- Closes the chain chamber of a wall-mounted blind drive and guides the bead chain. Slides off upward by hand.
- Datum: chain wheel's axis at x = y = 0, y up, z from the housing's back.
- Wheel: 34 mm across, z 25.3 to 31.9; cord slot 1.8 wide at z 28.6, 23.2 across at its root.
- Chain: 4.5 mm beads; strands leave upward at x ±15.3.
- Housing: deck at z 25, shoulder at y -39.3, face at z 34; head radius 21 at z 23, leaning in 3 degrees.
- Two rails, y -39.3 to -19.3: lips reach outward from x 16.9 to 18.4, z 27.35 to 29.4.
- Hook at the head, 7 wide, from y 17.4: lip y 18.7 to 20.3, same heights.
- Sprung ridge at (0, -25.3): 6 x 3.6 at z 32, 1.1 high.
- Indoors; 50,000 a year.

The cover has to hold itself down, slide off upward and steer the beads. I mould it in ABS with a 1.8 mm face. A runner on each side, 14 mm long, reaches about 1.3 mm under its rail's lip with 0.15 mm of play, and a sill at the head slips under the hook. The ridge drops into a seat in the face's underside, so the cover clicks shut.

Six legs, 2.2 mm wide, carry the face and leave the edge open between them for the strands. A bead's outer side runs at x 17.55, so a cheek from x 18.1 keeps it in its pocket with about 0.6 mm to spare. Two blades, 1 mm thick, stand in the cord slot with 0.4 mm on each side and end at x 12.6, just inside the beads, which they lift out.

Runners, sill and blades are undercut, so the mould needs slides from both ends. Eight ribs, 0.3 mm high, give the thumb grip.

The model, in build123d:

```python
"""Cover."""

from functools import cache
from math import radians, tan
from build123d import *

LENGTH, WIDTH = 166, 43
DEPTH = 34
HEAD_R = WIDTH / 2
FOOT_Y, FOOT_R, CORNER_R = HEAD_R - LENGTH, 53, 4.5
WALL, DRAFT, RIB_DRAFT = 2, 1, 0.6
PLAY = 0.1
PARTING = 23  # where the shells meet
DECK = PARTING + WALL  # floor of the chain chamber
CEILING = DEPTH - WALL
RIM = 0.5
FRONT_DRAFT, FRONT_EDGE_R = 3, 1.6
LIP_PLAY = 0.15
WEB = 1.2
COVER_LENGTH, COVER_WALL = 60.8, 1.8
JOINT_Y = HEAD_R - COVER_LENGTH
COVER_UNDER, COVER_FOOT = DEPTH - COVER_WALL, DECK + 0.05
SKIRT_X, SKIRT_TOP_Y, SKIRT_FOOT_Y = 18.7, -22.7, -25
LEG_W, LEG_YS, TOP_LEG_X0, TOP_LEG_X1 = 2.2, (1, -8.4), 7.4, 9.6
NICK_R, NICK_Z = 20, 31  # a nick in the cover's edge over each leg
GRIP_COUNT, GRIP_PITCH, GRIP_Y, GRIP_L, GRIP_W, RELIEF = 8, 2.08, -22.95, 33.8, 0.9, 0.3
MARK_W, MARK_BASE_Y, MARK_TIP_Y = 6.8, -18.1, -15
RAIL_UNDER = 27.35
RUNNER_L, RUNNER_X, RUNNER_TOP, RAIL_ENTRY = 14, 17.1, RAIL_UNDER - LIP_PLAY, 0.8
LUG_W = 7
LUG_NECK_Y = 18.7
NUB_Y, NUB_W, NUB_L, NUB_H, NUB_SLOPE = JOINT_Y + 14, 6, 3.6, 1.1, 55
CHEEK_X, CHEEK_T, SILL_R = 18.1, 1.4, 17.6
STRIPPER_R, STRIPPER_X, STRIPPER_TIP_Y, STRIPPER_T = 12, 12.6, 1.5, 1
PANEL_SLOPE = 25
SPROCKET_Z = 28.6
CUT = Mode.SUBTRACT


def plan(inset=0.0):
    """The body's outline, drawn in by inset."""
    r, foot_r = HEAD_R - inset, FOOT_R - inset
    corner_y = FOOT_Y + FOOT_R - (foot_r**2 - r**2) ** 0.5
    with BuildSketch() as outline:
        with BuildLine():
            ThreePointArc((r, 0), (0, r), (-r, 0))
            Line((-r, 0), (-r, corner_y))
            ThreePointArc((-r, corner_y), (0, FOOT_Y + inset), (r, corner_y))
            Line((r, corner_y), (r, 0))
        make_face()
        fillet(outline.vertices().group_by(Axis.Y)[0], CORNER_R - inset)
    return outline.sketch


def span(x0, x1, y0, y1, r=0.0):
    """A rectangle between its edges, with corners of radius r."""
    with BuildSketch() as outline:
        with Locations(((x0 + x1) / 2, (y0 + y1) / 2)):
            Rectangle(abs(x1 - x0), abs(y1 - y0))
        if r:
            fillet(outline.vertices(), r)
    return outline.sketch


def oblong(w, h, r=0.0, at=(0, 0)):
    """A rectangle about its middle; round-ended where r is half its narrow side."""
    if r < min(w, h) / 2:
        return span(at[0] - w / 2, at[0] + w / 2, at[1] - h / 2, at[1] + h / 2, r)
    with BuildSketch() as outline:
        with Locations(at):
            SlotOverall(max(w, h), min(w, h), rotation=90 * (h > w))
    return outline.sketch


def drafted(outline, z0, z1, angle=DRAFT):
    """The outline extruded from z0 to z1, narrowing by the draft angle on its way."""
    way = 1 if z1 > z0 else -1
    with BuildPart() as feature:
        extrude(outline.moved(Pos(0, 0, z0)), amount=abs(z1 - z0), dir=(0, 0, way))
        if angle:
            draft([f for f in feature.faces() if abs(f.normal_at().Z) < 0.5], Plane((0, 0, z0), z_dir=(0, 0, way)), angle)
    return feature.part


def wedge(x0, x1, y, z, dy, dz):
    """A prism along x with its square corner at (y, z): a lead-in."""
    with BuildPart() as feature:
        with BuildSketch(Plane.YZ.offset(x0)):
            Polygon((y, z), (y + dy, z), (y, z + dz), align=None)
        extrude(amount=x1 - x0, dir=(1, 0, 0))
    return feature.part


def rim_at(part, z):
    """The outer edges of the flat face at height z."""
    flats = [f for f in part.faces().filter_by(Plane.XY) if abs(f.center().Z - z) < 1e-4]
    return max(flats, key=lambda f: f.area).outer_wire().edges()


def tub(outline, z0, z1, angle, radius):
    """A drafted body whose far edge is rounded."""
    with BuildPart() as feature:
        add(drafted(outline, z0, z1, angle))
        fillet(rim_at(feature, z1), radius)
    return feature.part


@cache
def front_skin():
    """The outside that the front shell and the cover share."""
    return tub(plan(RIM), PARTING, DEPTH, FRONT_DRAFT, FRONT_EDGE_R)


def nub(grow=0.0):
    """The detent's ridge, and with grow its seat in the cover."""
    return drafted(oblong(NUB_W + 2 * grow, NUB_L + 2 * grow, at=(0, NUB_Y)), CEILING, CEILING + NUB_H + grow / 2, NUB_SLOPE)


def cover_end():
    """All that lies below the cover's joint."""
    return drafted(span(-WIDTH, WIDTH, FOOT_Y - WALL, JOINT_Y), DECK, DEPTH + 1, -RIB_DRAFT)


def head_outline(x0, x1, radius, y=0.0):
    """What lies between x0 and x1, above y and outside that radius round the sprocket."""
    with BuildSketch() as outline:
        add(span(x0, x1, y, HEAD_R))
        Circle(radius, mode=CUT)
    return outline.sketch


def cover_nicks():
    """Nicks in the cover's edge, one over each leg."""
    outlines = [head_outline(side * TOP_LEG_X0, side * TOP_LEG_X1, NICK_R) for side in (1, -1)]
    outlines += [span(side * NICK_R, side * WIDTH, y - LEG_W / 2, y + LEG_W / 2) for side in (1, -1) for y in LEG_YS]
    return [drafted(outline, NICK_Z, DEPTH, 0) for outline in outlines]


blade_top = SPROCKET_Z + STRIPPER_T / 2
with BuildPart() as cover:
    # face plate, two skirts and six legs, all trimmed to the skin
    add(drafted(span(-WIDTH, WIDTH, JOINT_Y - WALL, WIDTH), COVER_UNDER, DEPTH, 0))
    lean = (COVER_UNDER - COVER_FOOT) * tan(radians(FRONT_DRAFT))
    for side in (1, -1):
        with BuildSketch(Plane.XY.offset(COVER_UNDER)):
            add(span(side * SKIRT_X, side * WIDTH, JOINT_Y - WALL, SKIRT_TOP_Y))
        with BuildSketch(Plane.XY.offset(COVER_FOOT)):
            add(span(side * (SKIRT_X + lean), side * WIDTH, JOINT_Y - WALL, SKIRT_FOOT_Y))
        loft(ruled=True)
        # the runner under the rail's lip, with its lead-in from above and from the side
        with BuildPart(mode=Mode.ADD):
            with BuildSketch(Plane.XY.offset(COVER_FOOT)):
                Polygon(*[(side * x, JOINT_Y + y) for x, y in ((RUNNER_X, RUNNER_L), (RUNNER_X, RAIL_ENTRY), (RUNNER_X + RAIL_ENTRY / 2, 0), (WIDTH, 0), (WIDTH, RUNNER_L))], align=None)
            extrude(amount=RUNNER_TOP - COVER_FOOT, dir=(0, 0, 1))
            add(wedge(0, side * WIDTH, JOINT_Y, RUNNER_TOP, RAIL_ENTRY, -RAIL_ENTRY), mode=CUT)
        # side legs, and the cheek between them
        for y in LEG_YS:
            add(drafted(span(side * SKIRT_X, side * WIDTH, y - LEG_W / 2, y + LEG_W / 2), COVER_UNDER, COVER_FOOT, FRONT_DRAFT))
        add(drafted(span(side * CHEEK_X, side * (CHEEK_X + CHEEK_T), LEG_YS[1] - LEG_W / 2, LEG_YS[0] + LEG_W / 2), COVER_UNDER, COVER_FOOT, FRONT_DRAFT / 2))
        # top leg and stripper blade
        add(drafted(head_outline(side * TOP_LEG_X0, side * TOP_LEG_X1, SILL_R), COVER_UNDER, COVER_FOOT, 0))
        add(drafted(head_outline(side * TOP_LEG_X1, side * STRIPPER_X, SILL_R), blade_top, COVER_FOOT, 0))
        add(drafted(head_outline(side * TOP_LEG_X1, side * STRIPPER_X, STRIPPER_R, STRIPPER_TIP_Y), blade_top, blade_top - STRIPPER_T, 0))
    # the sill between the top legs runs under the deck's hook, and straddles it
    add(drafted(head_outline(-TOP_LEG_X0, TOP_LEG_X0, SILL_R), RUNNER_TOP, COVER_FOOT, 0))
    with BuildSketch(Plane.XY.offset(COVER_FOOT)):
        notch, back = LUG_W / 2 + LIP_PLAY, LUG_NECK_Y + LIP_PLAY
        Polygon((notch, back), (-notch, back), (-notch, back - RAIL_ENTRY), (-notch - WEB, back - WALL - RAIL_ENTRY), (notch + WEB, back - WALL - RAIL_ENTRY), (notch, back - RAIL_ENTRY), align=None)
    extrude(amount=RUNNER_TOP - COVER_FOOT, mode=CUT)
    add(front_skin(), mode=Mode.INTERSECT)
    add(cover_end(), mode=CUT)
    add([nub(PLAY), *cover_nicks()], mode=CUT)
    # grip ribs and the pointer
    with Locations(*[(0, GRIP_Y - k * GRIP_PITCH) for k in range(GRIP_COUNT)]):
        add(drafted(oblong(GRIP_L, GRIP_W, GRIP_W), DEPTH, DEPTH + RELIEF, PANEL_SLOPE))
    with BuildSketch(Plane.XY.offset(DEPTH)):
        Polygon((-MARK_W / 2, MARK_BASE_Y), (MARK_W / 2, MARK_BASE_Y), (0, MARK_TIP_Y), align=None)
    extrude(amount=RELIEF)

result = cover.part
```
